Between a timer's motor and its cams sits a gear that, with its two mates, must slow the motor 12 times. Heights are from the housing's back: the motor's brass pinion, 13 teeth of module 0.6, shifted +0.35, lies at 2.2 to 5.7 mm on an 11.1 mm centre distance; the acetal cam gear, 65 teeth of module 0.8, shifted −0.35 and 26.5 mm in tip radius, lies at 23 to 27 mm on a 30 mm centre distance, and is lowered in from the front after this gear. The floor has an 8.8 mm hole with a thrust face at 2.4 mm, and a steel plate from 32.1 to 33 mm has a 3.7 mm hole. The motor gives 0.056 N m; 300,000 a year.

Both centre distances and the ratio settle the teeth: 24 on the wheel and 10 on the pinion. A pinion of 10 would be undercut, so it's shifted by +0.35, and the wheel by −0.35 to suit the motor.

I mould it in PA6, unlike the acetal and the brass it meets. If the clutch seized, the motor's torque could put 0.056 × 24 / 13 / 0.004 = 26 N on the pinion.

The cam gear's teeth have to pass the spindle in front of the pinion. A 6 mm neck lets them by with 0.4 mm to spare. The front bearing's share, about 20 N at 4.7 mm, bends the neck with 94 / 21 ≈ 4.5 MPa.

The pinion is 5.8 mm long, so it covers the 4 mm gear despite end play. Between the gears the spindle tapers from 10.9 to 10.4 mm and is cored from behind, which leaves walls of 2.2 to 2.3 mm. The mould parts behind the wheel, so all teeth lie in one half.

CAD program (FreeCAD, mm):

```python
"""Intermediate gear. Wheel and pinion on one hollow spindle. Only its pivot shows."""

from math import acos, cos, degrees, pi, radians, sin, tan

import FreeCAD as App
import Part
from FreeCAD import Vector

PLATE_T = 0.91
FACE_Z = 33
RIM_Z = FACE_Z - PLATE_T
WALL, CORE_DRAFT = 2, 0.6
GEAR_END_PLAY = 0.4
JOURNAL_Z = 0.6
MOTOR_MODULE = 0.6
WHEEL_TEETH = 24
MODULE = 0.8
PINION_TEETH = 10
BACKLASH = 0.12
SHIFT = 0.35
GEAR_Z = 23
GEAR_W = 4
WHEEL_Z, SPINDLE_D, SPINDLE_JOURNAL_D = 2.8, 10.4, 8.6
SPINDLE_NECK_D = 6  # between pinion and pivot, as stout as lets the cam gear's teeth pass on their way in
PIVOT_D = 3.5

ORIGIN, Z_AXIS = Vector(0, 0, 0), Vector(0, 0, 1)


def polar(r, angle):
    return Vector(r * cos(radians(angle)), r * sin(radians(angle)), 0)


def polygon(*points):
    return Part.Face(Part.makePolygon([*points, points[0]]))


def section(points):
    """A face in the XZ plane"""
    return polygon(*[Vector(x, 0, z) for x, z in points])


def tooth_gap(root, tip, angle, width, inset):
    """The drafted gap between two teeth, on +X. It widens upwards, round the corners of its floor."""
    up = Vector(0, 0, width)
    a, b = polar(root, -angle), polar(root, angle)
    c, d = polar(tip, angle), polar(tip, -angle)
    lean_a, lean_b = polar(inset, -angle - 90) + up, polar(inset, angle + 90) + up
    lean_floor = Vector(-inset, 0, width)
    a_wall, a_floor = a + lean_a, a + lean_floor
    b_wall, b_floor = b + lean_b, b + lean_floor
    c_top, d_top = c + lean_b, d + lean_a
    a_middle = a + polar(inset, -135 - angle / 2) + up
    b_middle = b + polar(inset, 135 + angle / 2) + up

    top = Part.Wire([
        Part.Arc(a_wall, a_middle, a_floor).toShape(),
        Part.makeLine(a_floor, b_floor),
        Part.Arc(b_floor, b_middle, b_wall).toShape(),
        Part.makeLine(b_wall, c_top),
        Part.makeLine(c_top, d_top),
        Part.makeLine(d_top, a_wall),
    ])
    gap = Part.Solid(Part.Shell([
        polygon(a, b, c, d),
        polygon(a, b, b_floor, a_floor),
        polygon(b, c, c_top, b_wall),
        polygon(c, d, d_top, c_top),
        polygon(d, a, a_wall, d_top),
        Part.makeLine(a, a_floor).revolve(a, Z_AXIS, 90 - angle),
        Part.makeLine(b, b_wall).revolve(b, Z_AXIS, 90 - angle),
        Part.Face(top),
    ]))
    if gap.Volume < 0:
        gap.reverse()
    return gap


def teeth(module, count, shift, z, width):
    """A drafted involute gear, with a tooth on +X."""
    pitch = module * count / 2
    base, tip, root = pitch * cos(radians(20)), pitch + module * (1 + shift), pitch - module * (1.25 - shift)
    thick = module * (pi / 2 + 2 * shift * tan(radians(20))) - BACKLASH / 2

    def half(r):
        roll = acos(min(1, base / r))
        return degrees(thick / 2 / pitch + tan(radians(20)) - radians(20) - tan(roll) + roll)

    step = 360 / count
    middle = (2 * base + tip) / 3
    inset = width * tan(radians(CORE_DRAFT))

    # Each flank is part of a cone, and the tip is a sloping flat
    flanks = []
    for side in (-1, 1):
        circle = Part.Circle(*[polar(r, side * half(r)) for r in (base, middle, tip)])
        flanks.append(Part.makeCone(circle.Radius, circle.Radius - inset, width, circle.Center))
    flat = tip * cos(radians(half(tip)))
    block = section([(0, 0), (flat, 0), (flat - inset, width), (0, width)]).extrude(Vector(0, 2 * tip, 0))
    tooth = flanks[0].common(flanks[1]).common(block.translated(Vector(0, -tip, 0)))

    # The gaps trim the disc down to the root, and the teeth below the base circle
    gap = tooth_gap(root, tip, step / 2 - half(root), width, inset)
    disc = Part.makeCylinder((root + base) / 2, width)
    gear = disc.multiFuse([tooth.rotated(ORIGIN, Z_AXIS, k * step) for k in range(count)])
    gear = gear.cut([gap.rotated(ORIGIN, Z_AXIS, (k + 0.5) * step) for k in range(count)])
    return gear.removeSplitter().translated(Vector(0, 0, z))


def intermediate_core():
    """The hollow that is cored from behind"""
    r = SPINDLE_D / 2 - WALL
    return section([
        (0, JOURNAL_Z), (r, JOURNAL_Z), (r - 0.2, GEAR_Z - 3), (1.05, GEAR_Z - 1.5), (0.95, RIM_Z - 2.5), (0, RIM_Z - 2.5),
    ]).revolve(ORIGIN, Z_AXIS, 360)


pinion_z, pinion_w, shoulder = GEAR_Z - 1, GEAR_W + 1.8, RIM_Z - GEAR_END_PLAY
spindle = section([
    (0, JOURNAL_Z), (SPINDLE_JOURNAL_D / 2, JOURNAL_Z), (SPINDLE_JOURNAL_D / 2, WHEEL_Z), (SPINDLE_D / 2 + 0.3, WHEEL_Z), (SPINDLE_D / 2, pinion_z),
    (SPINDLE_NECK_D / 2 + 0.15, pinion_z), (SPINDLE_NECK_D / 2, shoulder), (PIVOT_D / 2, shoulder),
    (PIVOT_D / 2 - 0.02, FACE_Z + 0.2), (PIVOT_D / 2 - 0.2, FACE_Z + 0.4), (1.1, FACE_Z + 0.4), (0.7, FACE_Z - 0.6), (0, FACE_Z - 0.6),
]).revolve(ORIGIN, Z_AXIS, 360)
wheel = teeth(MOTOR_MODULE, WHEEL_TEETH, -SHIFT, WHEEL_Z, GEAR_W - 1)
pinion = teeth(MODULE, PINION_TEETH, SHIFT, pinion_z, pinion_w)

result = spindle.fuse(wheel).fuse(pinion).cut(intermediate_core()).removeSplitter()
Part.show(result)
```
